We want a mechanical stop for the robot's elbow, fixed to the lower arm, that gives way before any casting does. 300 a year.

It stands in a milled pocket, 128.1 mm wide and 27 deep, which spans 168 to 222 mm from the elbow's axis. Two M10 threads lie in the floor at ±52, 188.5 mm from the axis. Two iron lugs on the forearm come at it from either side, at 179 to 199 mm radius. They start 68 mm above the pocket's floor. At contact a lug's centre line is 14.4° from the stop's, and its flank runs parallel to that line, 26.3 mm off it. A ring on the forearm sweeps past 97 mm above the floor.

At full speed and load a blow brings 0.9 kJ; keep the force under 70 kN. Bumps at teaching speed must leave no mark. Spent stops get replaced.

What has to yield is a neck of known strength, in steel that stretches a long way first. So this is S355 plate, 25 mm thick, laser-cut and left soft.

The neck is 28 mm wide. It turns fully plastic at 25 × 28²/4 × 345 MPa = 1.7 kN m, and reaches about 2.1 as it hardens. A lug's edge pushes some 37 mm above its root, so the force ends near 60 kN. That holds for plate at the soft end of the grade, whose tensile strength may lie anywhere from 470 to 630 MPa: at 630 the neck could reach 3.1 kN m, and the force 83 kN, which is 13 too much. So the stops must be cut only from plate whose certificate shows 520 MPa or less, which keeps them to 2.5 kN m and 69 kN. The 6 mm fillets keep it from tearing at the corners.

The foot, 128 × 25, is milled to fit the pocket, which takes the side load; two M10 only hold it down. The head rises to 94 mm, so it overlaps the lugs by 26 mm and clears the ring by 3. Its flanks are milled to a wedge, 36 mm wide toward the axis and 49 outside, to lie flat on either lug.

CAD program (build123d, mm):

```python
"""Elbow stop."""

import math
from build123d import *

RANGES = {"J1": (-180, 180), "J2": (-126, 135), "J3": (-230, 55), "J4": (-180, 180), "J5": (-120, 120), "J6": (-360, 360)}
DRAFT = 1.2
CLEARANCE = {3: 3.4, 4: 4.5, 5: 5.5, 6: 6.6, 8: 9, 10: 11, 12: 13.5, 16: 17.5}
OVERRUN, STOP_SCREW = 0.6, 10
DOG_R, DOG_THICK, DOG_SEAT_Y, DOG_HEIGHT = 176, 25, -312, 94
DOG_FOOT, DOG_NECK, DOG_HEAD, DOG_FILLET, DOG_SCREWS = (128, 25), 28, (54, 27), 6, [(-52, 0), (52, 0)]  # widths and heights
TABLE_SEAT = 330
DOME_TOP = 400
GEAR_ROOM_TOP = 389
J1_MOTOR_Z = 408
J3_SEAT_Y = -205
J3_DOME_Y, J3_ROOM_Y, J3_MOTOR_Y = (J3_SEAT_Y + z - TABLE_SEAT for z in (DOME_TOP, GEAR_ROOM_TOP, J1_MOTOR_Z))
ELBOW_LUGS, ELBOW_LUG = (153, 198), (179, 199, 56, -244)  # angles; from, to, width, y


def far(y, x=0, z=0):
    return Plane((x, y, z), (1, 0, 0), (0, 1, 0))


def moved(points, by):
    return [(x + by[0], y + by[1]) for x, y in points]


def seats(plane, points=((0, 0),)):
    return [plane.location * Pos(x, y) for x, y in points]


def outline(points, radius=0):
    with BuildSketch() as sketch:
        turn = sum(a[0] * b[1] - a[1] * b[0] for a, b in zip(points, [*points[1:], points[0]]))
        Polygon(*(points if turn > 0 else points[::-1]), align=None)
        if radius:
            fillet(sketch.vertices(), radius)
    return sketch.face()


def rounded(width, height, radius, at=(0, 0)):
    return outline(moved([(-width / 2, -height / 2), (width / 2, -height / 2), (width / 2, height / 2), (-width / 2, height / 2)], at), radius)


def prism(plane, face, height, draft=0):
    """The face raised from the plane (sunk, if the height is negative), leaning in by the draft."""
    face = face if face.normal_at().Z * height > 0 else -face
    way = plane.z_dir * height
    return Solid.extrude_taper(plane * face, way, draft) if draft else Solid.extrude(plane * face, way)


def turned(plane, profile):
    """A profile of (radius, height) revolved about the plane's normal."""
    return plane * Solid.revolve(Plane.XZ * outline(profile), 360, Axis.Z)


def cut(*solids):
    add(list(solids), mode=Mode.SUBTRACT)


def sink(plane, points, profile):
    tool = turned(Plane.XY, profile)
    cut(*[place * tool for place in seats(plane, points)])


def bore(plane, d, depth, points=((0, 0),), lead=0, above=0):
    """A flat-bottomed hole, which also clears what stands above the plane."""
    mouth = [(d / 2, -lead), (d / 2 + lead, 0)] if lead else [(d / 2, 0)]
    sink(plane, points, [(0, -depth), (d / 2, -depth), *mouth, *([(d / 2 + lead, above)] if above else []), (0, above)])


LEAN = math.tan(math.radians(DRAFT))
ELBOW_LUG_ANGLES = [(lug + limit + side * OVERRUN) % 360 for side, lug, limit in zip((-1, 1), ELBOW_LUGS, RANGES["J3"])]
DOG_ANGLE = (ELBOW_LUG_ANGLES[0] - ELBOW_LUG_ANGLES[1]) / 2
DOG_TOP = far(DOG_HEIGHT, 0, DOG_THICK / 2)  # the dog lies flat, with its head toward +y and the side that looks at J3 on top


def dog_outline(stock=0):
    """Foot, neck and head; with stock, as it is cut from the plate."""
    (foot, sole), (head, crown), neck = DOG_FOOT, DOG_HEAD, DOG_NECK / 2
    half = [(foot / 2 + stock, -stock), (foot / 2 + stock, sole), (neck, sole), (neck, DOG_HEIGHT - crown - (head / 2 - neck)), (head / 2, DOG_HEIGHT - crown), (head / 2, DOG_HEIGHT)]
    with BuildSketch() as sketch:
        add(outline(half + [(-x, y) for x, y in half[::-1]]))
        fillet(sketch.vertices().filter_by(lambda v: abs(abs(v.X) - neck) < 0.1), DOG_FILLET)
    return sketch.face()


def dog_wedge():
    """The head seen from above: each of its flanks lies flat on a lug."""
    lug = ELBOW_LUG[2] / 2 - (J3_DOME_Y - DOG_SEAT_Y - DOG_HEIGHT) * LEAN
    half = [((r * math.sin(math.radians(DOG_ANGLE)) - lug) / math.cos(math.radians(DOG_ANGLE)), r - DOG_R - DOG_THICK / 2) for r in (DOG_R - 3, DOG_R + DOG_THICK + 3)]
    return outline(half + [(-x, y) for x, y in half[::-1]])


with BuildPart() as dog:
    add(prism(Plane.XY, dog_outline(), DOG_THICK))
    cut(*[prism(DOG_TOP, waste, -DOG_HEIGHT / 2) for waste in (rounded(DOG_FOOT[0], DOG_THICK + 2, 0) - dog_wedge()).faces()])
    bore(DOG_TOP.offset(DOG_FOOT[1] - DOG_HEIGHT), CLEARANCE[STOP_SCREW], DOG_FOOT[1], DOG_SCREWS)

result = dog.part
```
